A robot's forearm carries a wrist that pitches ±135°, and the motor that drives it. Take the pitch axis and mid-plane as datum. The forearm bolts to a 100 mm collar 268 mm behind, with a 56 mm pilot bore and six M5 threads and a 4 mm dowel hole on a 66 mm circle. The wrist is 62 mm wide, or 63 mm at a plate 33 to 39 mm ahead, and its tool end, 67 mm across, reaches 80 mm. On the right a reducer with a 48 mm body and 60 mm flange seats 37 mm out, with twelve M3 on 54 mm; on the left an idle bearing sleeve, 48 mm in the bore, seats at 37 mm with four M2.5 on 54 mm. The motor's plate lies 27 mm to the right and 163 mm behind, on four M4 at 28 × 62 mm, and its belt runs outside the right flank. Cables enter through the collar. An encoder board lies in the plane of the motor's plate, 208 mm behind, on four M3 at 32 × 52 mm. On the left, 38 mm out, the wrist's cables have an M5 clip 82 mm behind and an M3 plug 110 mm behind. On top a user's connector screws into M16, 155 mm behind, and two spare M3 lie behind it. Bending at the root reaches 140 N m, and pitch torque 33 N m. IP67; 400 a year.

The forearm is a hollow beam that ends in a fork, and it must hold two bearing seats in line. I cast it in A356 in sand, with 5.5 mm walls. Both flanks stay open at 43 mm from the middle and are closed by covers, so core, motor and belt all have a way in.

The root is 12 mm thick, with a 3 mm spigot in the collar and a 50 mm bore for the cables. Its six screws go in from inside. Bending adds 4 × 140 / (6 × 0.066) = 1.4 kN to the worst M5, against about 11 kN of preload.

The prongs stand 65 mm apart at the axis, 1.5 mm clear of the wrist and 1 mm clear of its plate on each side, and are relieved to 70 mm elsewhere. Each seat is 4.5 mm thick, tapped through. These threads open to the outside, so their screws go in with sealing threadlocker, and sealant fills the corners of both pilots. The left bore is 48.5 mm, so the sleeve can find its own centre. The fork's root slopes back from 60 to 106 mm behind the axis, which lets the tool end swing to 135° with 1.9 mm to spare at its oil plug, which stands 0.3 mm out of a flat 33 mm from the tool end's own axis. A root 2 mm further forward would leave only 0.5 mm. A sand casting can vary by 1 mm there, so some would touch.

The part in CadQuery (millimetres):

```python
"""Forearm."""

import math
import cadquery as cq

FOREARM_LENGTH = 431
STOCK = 2  # left on cast faces that are machined
DRAFT = 1
SLOPE = math.tan(math.radians(DRAFT))
MILLED_PLAY = 0.12  # off the shaft of a large pilot that has a milled face
LEAD = 0.5  # lead-in chamfer
M3_PITCH = 0.5
M5_CLEAR = 5.5
RUN_ON = 2.5  # pitches that a tap drill goes past the thread
DOWEL_DEPTH = 5.5
DOWEL_TIGHT = 3.98
BLEND = 3
CLIP_M = 5
GEAR5_OD = 48
GEAR5_RING_PCD = 54
LONG_SPIGOT = 3
BELT_PITCH = 3
BELT5 = (150, 44, 39)  # teeth of the belt, the driver and the driven pulley
USER_M = 16
TUBE_R, NECK_X = 50, 69
RING_L, RING_GAP, COLLAR_L = 28.5, 0.5, 65
COLLAR_BORE = 56
COLLAR_PCD = 66
ROOT_BORE = 50
COLLAR_X = NECK_X + RING_L + RING_GAP
ROOT_X = COLLAR_X + COLLAR_L - FOREARM_LENGTH
FORE_HALF, FORE_HIGH, PRONG_IN, PRONG_RELIEF = 43, 48.5, 32.5, 35
ROOT_T, ROOT_FACE, FORE_WALL, PRONG_SEAT, PRONG_POCKET = 12, 74.8, 5.5, 37, 62
FORE_FLARE = [(-256, TUBE_R), (-222, 59.5), (-175, 67.5)]
PRONG_OUTLINE = [(0, 0, 37), (-18, 137, -100), (-95, -71.5, 120)]
COVER_ROOT, COVER_CORNER, COVER_SHOULDER = -251, (-237, 16, 14), (-176, -71.5, 120)
FORK_ROOT = [(-119, 60), (-60, 11)]  # clears the tool end's oil plug by 1.9 at 135 degrees
FORE_SCREWS = [(-20, 31.5), (-112.5, 42.5), (-245, 0), (-112.5, -42.5), (-20, -31.5)]
FORE_SCREW_DEPTH = 5  # the holes stay blind in the prongs
USER_X, USER_PAD, TOP_SCREW_AT = -155, (40, 50.5), [(-193, -22), (-185, -22)]
J5_PLATE_Y, J5_PLATE_HOLES, FORE_BOARD_X = 27, (28, 62), -208
BELT_WAY = (24, 44, 1.5)
LEAD_RIB_X = (-82, -110)
LEAD_RIB_Y = 38
BARREL_R = 36.5
J5_SLEEVE_D = 48
J5_SLEEVE_PCD = 54
J5_FLOAT = 0.5
KEY_SLOT_X, KEY_SLOT_Y, KEY_SLOT_Z, KEY_SLOT_W = -6, (22, 38.5), -35, 4  # a key lies in it across wrist and prong at J5 zero
FORE_BOSS = 10
BOARD_HOLES = (32, 52)


def top(z, x=0, y=0):
    return cq.Workplane("XY", origin=(x, y, z))


def right(out, x=0):
    return cq.Workplane("XZ", origin=(x, -out, 0))


def left(out, x=0):
    return cq.Workplane(cq.Plane((x, out, 0), (1, 0, 0), (0, 1, 0)))


def front(x):
    return cq.Workplane("YZ", origin=(x, 0, 0))


def back(x):
    return cq.Workplane(cq.Plane((x, 0, 0), (0, -1, 0), (-1, 0, 0)))


def corners(x, wide, high):
    return [(x + u * wide / 2, v * high / 2) for u, v in ((1, 1), (-1, 1), (-1, -1), (1, -1))]


def belt_centres(teeth, driver, driven):
    """The distance between the axes at which the belt is taut."""
    r1, r2 = (n * BELT_PITCH / (2 * math.pi) for n in (driver, driven))
    rest = teeth * BELT_PITCH - math.pi * (r1 + r2)
    return round((rest + math.sqrt(rest**2 - 8 * (r2 - r1) ** 2)) / 4, 2)


J5_MOTOR_X = -belt_centres(*BELT5)
PLATE_LUGS = corners(J5_MOTOR_X, *J5_PLATE_HOLES)
BOARD_LUGS = corners(FORE_BOARD_X, *BOARD_HOLES)
LEAD_SEATS = [(x, 0) for x in LEAD_RIB_X]


def outline(work, circles, inset=0):
    """A band that runs anticlockwise round the circles (x, y, radius), moved in by inset."""
    circles = [(x, y, r - inset) for x, y, r in circles]
    runs = []
    for (x0, y0, r0), (x1, y1, r1) in zip(circles, circles[1:] + circles[:1]):
        a = math.atan2(y1 - y0, x1 - x0) - math.acos((r0 - r1) / math.hypot(x1 - x0, y1 - y0))
        runs.append(((x0 + r0 * math.cos(a), y0 + r0 * math.sin(a)), (x1 + r1 * math.cos(a), y1 + r1 * math.sin(a))))
    work = work.moveTo(*runs[0][0])
    for (_, onward), (leave, _) in zip(runs, runs[1:] + runs[:1]):
        work = work.lineTo(*onward).tangentArcPoint(leave, relative=False)
    return work.close()


def both_sides(circles):
    """Completes a row of circles above the x axis with those below it."""
    return circles + [(x, -y, r) for x, y, r in circles[::-1] if y]


def spun(places, points):
    """The solid that a half section (radius, z) sweeps round z, at each place."""
    solid = cq.Workplane("XZ").polyline(points).close().revolve(360, (0, 0, 0), (0, 1, 0)).val()
    return places.eachpoint(lambda place: solid.moved(place), True)


def point(d, angle=140):
    """The height of a drill's point."""
    return d / 2 / math.tan(math.radians(angle / 2))


def drill(places, d, depth):
    return places.circle(d / 2).extrude(-depth)


def skim(places, d, height=STOCK + 1):
    """Faces down to each place, d across."""
    return places.circle(d / 2).extrude(height)


def tap(places, depth):
    """Blind M3 holes."""
    core, end = 3 - M3_PITCH, depth + RUN_ON * M3_PITCH
    return spun(places, [(0, 0), (1.5, 0), (1.5, -depth), (core / 2, -depth), (core / 2, -end), (0, -end - point(core))])


def ream(places, d, depth):
    """A blind pin hole with a broken mouth; the drill goes 1 deeper than the reamer."""
    pilot = round(d - 0.2, 1)
    return spun(places, [(0, 0), (d / 2 + 0.3, 0), (d / 2, -0.3), (d / 2, -depth), (pilot / 2, -depth), (pilot / 2, -depth - 1), (0, -depth - 1 - point(pilot))])


def bore(place, d, depth):
    """A seat with its lead-in."""
    return spun(place, [(0, 0), (d / 2 + LEAD, 0), (d / 2, -LEAD), (d / 2, -depth), (0, -depth)])


def flare(start, inset=0):
    """The round root, which widens until the flat sides take over."""
    p0, p1, p2 = [(x, r - inset) for x, r in FORE_FLARE]
    return (
        cq.Workplane("XY")
        .moveTo(*p0)
        .threePointArc(p1, p2)
        .lineTo(60, p2[1])
        .lineTo(60, 0)
        .lineTo(start, 0)
        .lineTo(start, p0[1])
        .close()
        .revolve(360, (0, 0, 0), (1, 0, 0))
    )


def fork_gap(grown=0):
    (x0, z0), (x1, z1) = FORK_ROOT
    half = PRONG_RELIEF + grown
    block = (
        right(-half)
        .polyline([(x0, z0), (x1, z1), (x1, -z1), (x0, -z0), (60, -z0), (60, z0)])
        .close()
        .extrude(2 * half)
        .edges("|Y")
        .edges(">>X[1]")
        .fillet(15)
    )
    block = (
        block.edges()
        .filter(lambda e: abs(e.Center().y) > PRONG_IN and e.Center().x < x1 + 1)
        .fillet(BLEND)
        .translate((-1.6 * grown, 0, 0))  # at 1.5 the root's wall would meet the roof just where a cover screw's boss does
    )
    for side in (left, right):
        block = block.cut(side(PRONG_IN + grown).circle(BARREL_R - 0.3).extrude(FORE_HALF - PRONG_IN - grown))
    return block


def fore_skin():
    side = both_sides(PRONG_OUTLINE + [(ROOT_X - 10, FORE_HIGH - 10, 10)])
    halves = [outline(way(0), side, -FORE_HALF * SLOPE).extrude(FORE_HALF + STOCK, taper=DRAFT) for way in (left, right)]
    root = ROOT_X - LONG_SPIGOT - STOCK
    return (
        halves[0]
        .union(halves[1])
        .intersect(flare(ROOT_X - STOCK))
        .union(front(root).circle(TUBE_R + 0.01).extrude(COVER_ROOT - 1 - root))
        .cut(fork_gap())
        .union(top(USER_PAD[1] - 5, USER_X).rect(USER_PAD[0], USER_PAD[0]).extrude(5 + STOCK).edges("|Z").fillet(5))
    )


def fore_room():
    end, inside = FORE_HALF + STOCK, FORE_HALF - FORE_WALL
    x0, x1 = ROOT_X + ROOT_T + STOCK, -170
    root_room = (
        right(-inside, (x0 + x1) / 2)
        .rect(x1 - x0, 2 * (FORE_HIGH - FORE_WALL - 0.2))
        .extrude(2 * inside)
        .edges("|Y")
        .fillet(4)
    )
    cover = both_sides(PRONG_OUTLINE + [COVER_SHOULDER, COVER_CORNER])
    room = (
        flare(ROOT_X, FORE_WALL)
        .intersect(root_room)
        .union(outline(right(-end), cover, FORE_WALL).extrude(2 * end))
        .cut(fork_gap(FORE_WALL + 0.5))
        .cut(right(-end).circle(BARREL_R).extrude(2 * end))
        .cut(outline(left(LEAD_RIB_Y - 11), [(FORK_ROOT[1][0] - 6, 0, 6.5), (LEAD_RIB_X[1], 0, 6)]).extrude(10))
        .cut(left(LEAD_RIB_Y - 2).pushPoints(LEAD_SEATS).circle(5.5).extrude(2 + STOCK))
    )
    for low in (inside - 5, -end):
        room = room.cut(right(low).pushPoints(FORE_SCREWS).circle(FORE_BOSS / 2).extrude(end - inside + 5))
    for x, z in PLATE_LUGS + BOARD_LUGS:
        room = room.cut(outline(right(J5_PLATE_Y - 9), [(x, z, 4.5), (x, math.copysign(FORE_HIGH, z), 4.6)]).extrude(8))
    room = room.cut(right(J5_PLATE_Y - 2).pushPoints(PLATE_LUGS + BOARD_LUGS).circle(4).extrude(2 + STOCK))
    root = ROOT_X - LONG_SPIGOT - STOCK
    return (
        room.union(front(root).circle(ROOT_BORE / 2 - STOCK).extrude(x0 + 1 - root))
        .union(right(PRONG_IN - 1).circle(GEAR5_OD / 2 - STOCK).extrude(end - PRONG_IN + 1))
        .union(left(PRONG_IN - 1).circle(J5_SLEEVE_D / 2 - STOCK).extrude(end - PRONG_IN + 1))
    )


spigot = back(ROOT_X).circle((COLLAR_BORE - MILLED_PLAY) / 2).extrude(LONG_SPIGOT).edges("<X").chamfer(LEAD)
fore = (
    fore_skin()
    .cut(fore_room())
    .cut(back(ROOT_X).circle(1.5 * TUBE_R).extrude(10).cut(spigot))
    .cut(bore(back(ROOT_X - LONG_SPIGOT), ROOT_BORE, LONG_SPIGOT + ROOT_T))
    .cut(skim(front(ROOT_X + ROOT_T), ROOT_FACE))
    .cut(drill(back(ROOT_X).polarArray(COLLAR_PCD / 2, 30, 360, 6), M5_CLEAR, ROOT_T))
    .cut(ream(back(ROOT_X).pushPoints([(-COLLAR_PCD / 2, 0)]), DOWEL_TIGHT, DOWEL_DEPTH))
)
for side in (right, left):
    fore = (
        fore.cut(side(FORE_HALF, COVER_ROOT - 0.5 + 200).rect(400, 150).extrude(10))
        .cut(tap(side(FORE_HALF).pushPoints(FORE_SCREWS), FORE_SCREW_DEPTH))
        .cut(skim(side(PRONG_SEAT), PRONG_POCKET, 10))
    )

# Lets the J5 belt pass over the rim of the reducer's pocket.
belt_way = (
    right(FORE_HALF - BELT_WAY[2], -PRONG_POCKET / 2 - 2)
    .rect(BELT_WAY[0], BELT_WAY[1])
    .extrude(BELT_WAY[2])
    .edges("|Y")
    .fillet(6.5)
)
key_slot = (
    top(KEY_SLOT_Z, KEY_SLOT_X, sum(KEY_SLOT_Y) / 2)
    .slot2D(KEY_SLOT_Y[1] - KEY_SLOT_Y[0] + KEY_SLOT_W, KEY_SLOT_W, 90)
    .extrude(-10)
)
fore_plug = top(FORE_HIGH - 0.5, -250, -12)  # for the leak test
fore = (
    fore.cut(belt_way)
    .cut(bore(right(PRONG_SEAT), GEAR5_OD, PRONG_SEAT - PRONG_IN))
    .cut(bore(left(PRONG_SEAT), J5_SLEEVE_D + J5_FLOAT, PRONG_SEAT - PRONG_IN))
    .cut(drill(right(PRONG_SEAT).polarArray(GEAR5_RING_PCD / 2, 0, 360, 12), 3, PRONG_SEAT - PRONG_IN))
    .cut(drill(left(PRONG_SEAT).polarArray(J5_SLEEVE_PCD / 2, 45, 360, 4), 2.5, PRONG_SEAT - PRONG_IN))
    .cut(skim(right(J5_PLATE_Y).pushPoints(PLATE_LUGS + BOARD_LUGS), 9))
    .cut(drill(right(J5_PLATE_Y).pushPoints(PLATE_LUGS), 4, 9))
    .cut(drill(right(J5_PLATE_Y).pushPoints(BOARD_LUGS), 3, 9))
    .cut(skim(left(LEAD_RIB_Y).pushPoints(LEAD_SEATS), 12))
    .cut(drill(left(LEAD_RIB_Y).pushPoints(LEAD_SEATS[:1]), CLIP_M, 11))
    .cut(drill(left(LEAD_RIB_Y).pushPoints(LEAD_SEATS[1:]), 3, 11))
    .cut(key_slot)
    .cut(skim(top(FORE_HIGH - 0.2).pushPoints(TOP_SCREW_AT), 6.5))
    .cut(tap(top(FORE_HIGH - 0.2).pushPoints(TOP_SCREW_AT), FORE_WALL + 1))
    .cut(skim(top(USER_PAD[1], USER_X), 2 * USER_PAD[0]))
    .cut(drill(top(USER_PAD[1], USER_X), USER_M, 9))
    .cut(skim(fore_plug, 6))
    .cut(drill(fore_plug, 4, FORE_WALL + 0.5))
)

result = fore
```
